This shaft turns a cam that lifts a deck, and moves a roller on a 20 mm throw that presses a shuttle's wheels down. Distances run outward from the middle of its gear, which has a 30 mm long hub. Bearings of 30 mm bore and 16 mm width flank the hub; an M8 screw and washer close the inner end. The cam lies from 35 to 55 mm, between two rings with slots for its key, which fill 31 to 35 mm and 55 to 62 mm. Gear and cam have 30 mm bores and 8 mm keyways. The roller, 15 mm wide, starts at 76.5 mm and is clamped by an M12 x 1.5 stud with 14 mm of thread. A lug on the deck comes down to 23 mm above the axis between 54 and 70 mm. The roller carries up to 6.4 kN. Make 800 a year.

The roller overhangs the outer bearing by 61 mm, so 6.4 kN gives 390 N m there: 147 MPa on 30 mm, repeated at every wheel change. I therefore take 42CrMo4 bar, quenched and tempered, and make shaft and crank in one piece, with no joint at the throw.

The shaft is 30.01 mm for bearings, gear and cam. Everything goes on from the inner end, which is tapped M8; bearings, gear and cam, whose bores are 0.01 mm smaller, are pressed on. Keyways of 28 and 25 mm drive gear and cam.

The head, 14.5 mm thick, is a narrow web: 42 mm round the shaft and 22 mm round the pin hole. A full disc would need a radius of 31 mm and would hit the deck's lug; 21 mm passes 2 mm below it. The pin hole is threaded right through for the stud. Behind the head, a relief 4 mm wide and 27.5 mm across lets the grinding wheel run out.

CAD program (FreeCAD, mm):

```python
"""Eccentric shaft."""

import math
import FreeCAD as App
import Part
from FreeCAD import Vector


def polar(radius, angle):
    return radius * math.cos(math.radians(angle)), radius * math.sin(math.radians(angle))


STROKE = 40
BEARING_D = 30
SEAT_D = BEARING_D + 0.01
KEY_W = 8
KEY_DEEP = 4
CAM_KEY, GEAR_KEY = 25, 28  # lengths
END_TAP = 18
CASE_Y = 430
CASE_T = 33
CASE_LIP = 2
GEAR_Y = CASE_Y - CASE_T
CAM_Y, CAM_T, HEAD_Y, HEAD_T = 432, 20, 459, 14.5  # inner faces of the cam and of the crank head
HEAD_D, HEAD_EYE = 42, 22  # the head is a web, round the shaft and round the pin
THROW = STROKE / 2
STUD_D = 12
THREAD = {3: 0.5, 4: 0.7, 5: 0.8, 6: 1, 8: 1.25, 10: 1.5, 12: 1.75, 14: 2}


def tap_drill(size):
    return round(size - THREAD[size] + 0.01, 1)


def drill_depth(size, depth):
    return math.ceil(depth + 3 * THREAD[size])


def profile(*curves):
    """A face bounded by curves that follow each other."""
    return Part.Face(Part.Wire([curve.toShape() for curve in curves]))


def revolved(outline):
    """Turns a closed outline of points (radius, z) about z."""
    points = [Vector(r, 0, z) for r, z in outline]
    face = Part.Face(Part.makePolygon(points + points[:1]))
    return face.revolve(Vector(0, 0, 0), Vector(0, 0, 1), 360)


def tapped(size, depth):
    """A blind tapped hole down from the origin, with the tap drill's run-on and point."""
    core, deep = tap_drill(size) / 2, drill_depth(size, depth)
    return revolved([(0, 0), (size / 2, 0), (size / 2, -depth), (core, -depth), (core, -deep), (0, -deep - core / math.tan(math.radians(59)))])


def keyseat(diameter, middle, length):
    """A closed DIN 6885 keyway on the +x side of a shaft that lies along z."""
    x, y = diameter / 2 - KEY_DEEP, KEY_W / 2
    low, high = middle - length / 2, middle + length / 2
    a, b = Vector(x, -y, low + y), Vector(x, -y, high - y)
    c, d = Vector(x, y, high - y), Vector(x, y, low + y)
    slot = profile(
        Part.LineSegment(a, b),
        Part.Arc(b, Vector(x, 0, high), c),
        Part.LineSegment(c, d),
        Part.Arc(d, Vector(x, 0, low), a),
    )
    return slot.extrude(Vector(KEY_DEEP + 1, 0, 0))


SHAFT_END = CASE_T - CASE_LIP - 0.5
HEAD_Z = HEAD_Y - GEAR_Y
ECCENTRIC_KEYS = [(0, GEAR_KEY), (CAM_Y + CAM_T / 2 - 0.5 - GEAR_Y, CAM_KEY)]
RELIEF_D, RELIEF_W = 27.5, 4
EDGE = 0.5

# shaft with its end chamfer and the relief, run 1 mm into the head
shaft = revolved([
    (0, -SHAFT_END),
    (SEAT_D / 2 - EDGE, -SHAFT_END),
    (SEAT_D / 2, -SHAFT_END + EDGE),
    (SEAT_D / 2, HEAD_Z - RELIEF_W),
    (RELIEF_D / 2, HEAD_Z - RELIEF_W),
    (RELIEF_D / 2, HEAD_Z + 1),
    (0, HEAD_Z + 1),
])

# crank head
flank = math.degrees(math.acos((HEAD_D - HEAD_EYE) / 2 / THROW))
(x0, y0), (x1, y1) = polar(HEAD_D / 2, flank), polar(HEAD_EYE / 2, flank)
a, b = Vector(x0, -y0, HEAD_Z), Vector(THROW + x1, -y1, HEAD_Z)
c, d = Vector(THROW + x1, y1, HEAD_Z), Vector(x0, y0, HEAD_Z)
head = profile(
    Part.LineSegment(a, b),
    Part.Arc(b, Vector(THROW + HEAD_EYE / 2, 0, HEAD_Z), c),
    Part.LineSegment(c, d),
    Part.Arc(d, Vector(-HEAD_D / 2, 0, HEAD_Z), a),
).extrude(Vector(0, 0, HEAD_T))

shaft = shaft.fuse(head)

for middle, length in ECCENTRIC_KEYS:
    shaft = shaft.cut(keyseat(BEARING_D, middle, length))

end_tap = tapped(8, END_TAP)
end_tap.Placement = App.Placement(Vector(0, 0, -SHAFT_END), App.Rotation(Vector(1, 0, 0), 180))
shaft = shaft.cut(end_tap)

# M12 x 1.5 for the roller stud
shaft = shaft.cut(Part.makeCylinder(STUD_D / 2, HEAD_T + 2, Vector(THROW, 0, HEAD_Z - 1)))

result = shaft.removeSplitter()
Part.show(result)
```
